Each corner of a spraying drone stands on one of these. Take the hub's underside and the leg's vertical axis as datum. The top enters a 20.2 mm socket from below, up to 4 mm short of the datum, and is held 20 mm down by two ST3.5 tapping screws. At 210 mm down it passes through a clamp for a 20 mm round, 30 mm high, with two more such screws. All the screws sit 45° to either side of the outward direction. The leg must slide in from below through both. A hard rubber ball foot plugs into the lower end; its centre is 432.5 mm down and 173 mm outward, and the leg must end 18 mm before that centre. In the hardest landing the ground pushes up with 390 N. Mud and crop chemicals. 1,200 a year.

The foot stands 173 mm outside the clamp, so a landing bends the leg with 390 × 0.173 = 67 N m. A 20 × 1.5 mm tube takes this with about 180 MPa where it is whole and 210 MPa across the clamp's screw holes. 6061-T6 yields at about 275 MPa.

One tube with one bend does the whole job. The upper 270 mm stays straight, so the leg slides up through clamp and socket, and the bend starts 48 mm below the clamp. It turns 56° on an 80 mm radius, four times the diameter, which a mandrel bends without flattening the tube. The outer side stretches by 10 / 80 = 12.5%, though, and 6061-T6 breaks at about 10 to 12%. So the tube is bent in temper T4 and aged to T6 before it is drilled. The straight shin then points at the foot's centre.

Four 2.7 mm pilot holes are drilled in a jig after bending, so they line up with the bend's plane. Anodising comes last and covers their edges.

The part in build123d (millimetres):

```python
"""Leg. z = 0 is the ground and z = 443 the hub's underside; the leg bends outward, toward +x."""

import math
from collections import namedtuple
from build123d import *

Bore = namedtuple("Bore", "at way d depth kind", defaults=["drill"])
PITCH = {2: 0.4, 2.5: 0.45, 3: 0.5, 4: 0.7, 5: 0.8, 6: 1}  # ISO 261, coarse
SINK_D = 6.8  # countersink for ISO 10642 M3
DRILL_POINT = 0.3  # height of a 118 degree point, in diameters
LEAD_IN = 0.4  # chamfer on reamed bores


def polar(r, degrees):
    return r * math.cos(math.radians(degrees)), r * math.sin(math.radians(degrees))


ARM_Z = 471
ROOT_H = 50
PLATE_T = 3
HUB_FLOOR = ARM_Z - ROOT_H / 2
HUB_BOTTOM = HUB_FLOOR - PLATE_T
LEG_D = 20
LEG_WALL = 1.5
LEG_TOP, KNEE_Z, KNEE_R, LEG_SPLAY = HUB_BOTTOM - 4, 127, 80, 56
FOOT_R, FOOT_NECK = 10.5, 18  # hard polyurethane, 95 Shore A, since the ball overhangs the slanted tube; pressed in wet
KNEE_SETBACK = KNEE_R * math.tan(math.radians(LEG_SPLAY / 2))
SHIN_TO_FOOT = (KNEE_Z - FOOT_R) / math.cos(math.radians(LEG_SPLAY))
THIGH_L, SHIN_L = LEG_TOP - KNEE_Z - KNEE_SETBACK, SHIN_TO_FOOT - FOOT_NECK - KNEE_SETBACK
LEG_SOCKET_PIN = 20
RAIL_Z = 233
PILOT_D = 2.7  # for ST3.5 tapping screws


def spun(profile):
    """A solid of revolution about z, from (r, z) corners."""
    return Solid.revolve(Face(Wire.make_polygon([(r, 0, z) for r, z in profile])), 360, Axis.Z)


def tap_drill_depth(hole):
    return hole.depth + 3 * PITCH[hole.d]


def drill(holes):
    """Cuts a table of holes into the part that is being built."""
    cuts = []
    for hole in holes:
        r = hole.d / 2
        profile = [(0, 0), (r, 0), (r, hole.depth), (0, hole.depth)]
        if hole.kind == "tap":
            core, deep = r - PITCH[hole.d] / 2, tap_drill_depth(hole)
            profile[3:] = [(core, hole.depth), (core, deep), (0, deep + 2 * DRILL_POINT * core)]
        if hole.kind == "blind":
            profile[3] = (0, hole.depth + DRILL_POINT * hole.d)
        if hole.kind == "sink":
            profile[1:2] = [(SINK_D / 2, 0), (r, SINK_D / 2 - r)]
        if hole.kind == "ream":
            profile[1:2] = [(r + LEAD_IN, 0), (r, LEAD_IN)]
        cuts.append(Plane(hole.at, z_dir=hole.way) * spun(profile))
    if cuts:
        add(cuts, mode=Mode.SUBTRACT)


LEG_HOLES = [Bore((*polar(LEG_D / 2, a), z), (*polar(-1, a), 0), PILOT_D, 3) for z in (HUB_BOTTOM - LEG_SOCKET_PIN, RAIL_Z) for a in (45, -45)]

with BuildPart() as part:
    with BuildLine(Plane.XZ):
        thigh = Line((0, LEG_TOP), (0, LEG_TOP - THIGH_L))
        knee = CenterArc((KNEE_R, LEG_TOP - THIGH_L), KNEE_R, 180, LEG_SPLAY)
        Line(knee @ 1, knee @ 1 + (knee % 1) * SHIN_L)
    with BuildSketch(Plane.XY.offset(LEG_TOP)):
        Circle(LEG_D / 2)
        Circle(LEG_D / 2 - LEG_WALL, mode=Mode.SUBTRACT)
    sweep()
    drill(LEG_HOLES)

result = part.part
```
